This part meters and drips the oil in an air-line lubricator, together with a needle that must stay captive and open by three turns. Heights count from the top of the plastic drip tube it stands on, whose roof is 1.5 mm thick with a 2.92 mm hole; oil surrounds the part up to 3.5 mm, a plastic dome has a hexagonal socket of 6.45 mm across flats from there to 7.7 mm, and an O-ring round the needle needs backing at 8.3 mm. The shut needle has a 12° point that is 1.2 mm across at 0.7 mm, an M4 × 0.5 thread from 2.2 to 4.6 mm, a 4.5 mm collar from 5.5 to 6.1 mm and a 3.5 mm spindle above. Fingers may turn it against either stop with 0.1 N m, and none of that thrust may reach the dome; VG32 oil, 5 to 50 °C, 200,000 a year.

Both of the needle's stops have to lie in this one part, or its thrust would load the dome. The shut stop is the edge of a 1.2 mm jet. The open stop is a rim rolled in over the collar after the needle is screwed in, 1.5 mm above it: three turns of 0.5 mm. At 0.1 N m the thread pushes with about 0.1/(0.2 × 0.004) = 125 N, which shears the 0.7 mm rim at 125/(π × 4.7 × 0.7) = 12 MPa.

Rolling needs a ductile metal, so I choose C260 brass, not a free-cutting grade that might crack. The part is turned from 6.35 mm hexagon, whose flats keep it from turning in the socket.

Below the hexagon a 5.5 mm waist leaves room for oil, which enters by a 1.5 mm cross hole. The 3 mm nozzle grips the drip tube and tapers to a 1.8 mm tip, 1 mm below the tube's roof, so drops let go there and don't creep along the plastic.

CAD program (CadQuery, mm):

```python
"""Needle sleeve. Its rim is rolled in over the needle's collar: the open stop, which keeps the needle captive.

Heights here count from 8 mm below the top of the drip tube.
"""

import math

import cadquery as cq

NEEDLE_THREAD = (4, 0.5)
SMALL_HOLE = 1.5  # cross hole that lets the oil in
DRIP_TOP = 8
SLEEVE_AF, SLEEVE_D, HEX_Z, HEX_TOP, SLEEVE_TOP, WAIST_D, NOZZLE_D, NOZZLE_Z = 6.35, 7, 11.8, 15.4, 16.3, 5.5, 3, 5.5
SLEEVE_DRILL, SLEEVE_FLOOR, SLEEVE_TAPPED, JET_D, JET_Z, SLEEVE_PORT_Z = 3.5, 13.2, 3.7, 1.2, 8.7, 9.5
SLEEVE_RIM, SLEEVE_WELL, SLEEVE_MOUTH, SLEEVE_LIP = 6.1, 4.7, 3.7, 15.6
RIM_RADIUS = 0.7


def bore(d, z0, z1):
    """A round of diameter d at height z0 that runs to z1."""
    return cq.Workplane("XY", origin=(0, 0, z0)).circle(d / 2).extrude(z1 - z0)


sleeve = (
    cq.Workplane("XZ")
    .moveTo(0, NOZZLE_Z)
    .lineTo((NOZZLE_D - 1.2) / 2, NOZZLE_Z)
    .lineTo(NOZZLE_D / 2, NOZZLE_Z + 1)
    .lineTo(NOZZLE_D / 2, DRIP_TOP)
    .lineTo(WAIST_D / 2, DRIP_TOP)
    .lineTo(WAIST_D / 2, HEX_Z)
    .lineTo(SLEEVE_D / 2, HEX_Z)
    .lineTo(SLEEVE_D / 2, HEX_TOP)
    .lineTo(SLEEVE_RIM / 2, HEX_TOP)
    # the rolled rim
    .lineTo(SLEEVE_RIM / 2, SLEEVE_TOP - RIM_RADIUS)
    .tangentArcPoint((SLEEVE_RIM / 2 - RIM_RADIUS, SLEEVE_TOP), relative=False)
    .lineTo(SLEEVE_MOUTH / 2, SLEEVE_TOP)
    .lineTo(SLEEVE_MOUTH / 2, SLEEVE_LIP)
    .lineTo(SLEEVE_WELL / 2, SLEEVE_LIP)
    .lineTo(SLEEVE_WELL / 2, SLEEVE_FLOOR)
    .lineTo(0, SLEEVE_FLOOR)
    .close()
    .revolve(360, (0, 0, 0), (0, 1, 0))
)

hexagon = cq.Workplane("XY").polygon(6, SLEEVE_AF / math.cos(math.pi / 6)).extrude(SLEEVE_TOP + 1)
port = cq.Workplane("YZ").center(0, SLEEVE_PORT_Z).circle(SMALL_HOLE / 2).extrude(WAIST_D, both=True)

result = (
    sleeve.intersect(hexagon)
    .cut(bore(NEEDLE_THREAD[0], SLEEVE_FLOOR - SLEEVE_TAPPED, SLEEVE_FLOOR))
    .cut(bore(SLEEVE_DRILL, JET_Z, SLEEVE_FLOOR))
    .cut(bore(JET_D, NOZZLE_Z, JET_Z))
    .cut(port)
)
```
